A router's front edge rests on this bar; 3,000 a year. Datum: middle of its top. It lies on two tracks, 227 mm either side, that are 25.5 mm below the datum. It may be up to 490 mm long and 50 mm wide. With 200 N in the middle it should sag no more than 0.2 mm between the tracks.

Over each track, inside the bar, goes a cam handle 30 mm wide that enters from the end. It stands on a spring plate 21 × 29.8 mm whose seat is 23 mm below the datum. Its pivot pin is 7.9 mm thick with a 5 mm tip in front, 45 mm long, and is pushed in from behind. The pin's centre is 15.65 mm down with the handle shut and drops up to 0.3 mm as it opens. An M5 screw comes up through the seat, 6 mm behind the middle, and pulls with 330 N.

The router's base slides on it all day.

Handles that enter from the ends call for a hollow bar, and a constant hollow section is an extrusion. Finished, the 6063-T6 profile is 46 × 25.5 mm with a void of 33 × 19 mm: a 4 mm roof under the router, a 2.5 mm floor for the spring plates and 6.5 mm side walls for the pins.

Its second moment of area is about 43,900 mm⁴, so it sags 200 × 454³ / (48 × 70,000 × 43,900) = 0.13 mm.

The bar is sawn to 476 mm, which puts each pivot 11 mm from an end. Pin holes are 6.5 mm in front and 9.5 mm behind, centred 15.95 mm down, so the pin can rise and fall freely. The shoulder of the pin can't pass the front hole. The floor has a 5.3 mm hole for each screw.

Top and underside are milled parallel, so the profile is extruded 26.5 mm high, with 0.5 mm to come off each. Corners are rounded 4 mm, edges are chamfered 0.5 mm, and anodising resists the rubbing.

The model, in FreeCAD:

```python
"""Support bar."""

import FreeCAD as App
import Part
from FreeCAD import Vector

SIDES = (-1, 1)
BODY_W = 476
BAR_W = 46
BAR_H = 25.5
BAR_R = 4
BAR_CHAMFER = 0.5
VOID_W, VOID_R, BAR_ROOF, BAR_FLOOR = 33, 1.5, 4, 2.5
PIVOT_Z = -15.5
FRONT_HOLE = 6.5
REAR_HOLE = 9.5
PIVOT_FLOAT = 0.45
SCREW_Y = 6
SCREW_HOLE = 5.3
ARM_X = 227


def bar_void():
    height = BAR_H - BAR_ROOF - BAR_FLOOR
    void = Part.makeBox(
        2 * BODY_W, VOID_W, height, Vector(-BODY_W, -VOID_W / 2, -BAR_ROOF - height)
    )
    long_edges = [e for e in void.Edges if abs(e.tangentAt(e.FirstParameter).x) > 0.5]
    return void.makeFillet(VOID_R, long_edges)


bar = Part.makeBox(BODY_W, BAR_W, BAR_H, Vector(-BODY_W / 2, -BAR_W / 2, -BAR_H))
upright = [e for e in bar.Edges if abs(e.tangentAt(e.FirstParameter).z) > 0.5]
bar = bar.makeFillet(BAR_R, upright)
rims = [e for e in bar.Edges if abs(e.tangentAt(e.FirstParameter).z) < 0.5]
bar = bar.makeChamfer(BAR_CHAMFER, rims)
bar = bar.cut(bar_void())

for s in SIDES:
    pivot = Vector(s * ARM_X, 0, PIVOT_Z - PIVOT_FLOAT)
    for d, way in (FRONT_HOLE, -1), (REAR_HOLE, 1):
        bar = bar.cut(Part.makeCylinder(d / 2, BAR_W, pivot, Vector(0, way, 0)))
    bar = bar.cut(
        Part.makeCylinder(SCREW_HOLE / 2, BAR_FLOOR, Vector(s * ARM_X, SCREW_Y, -BAR_H))
    )

result = bar
Part.show(result)
```
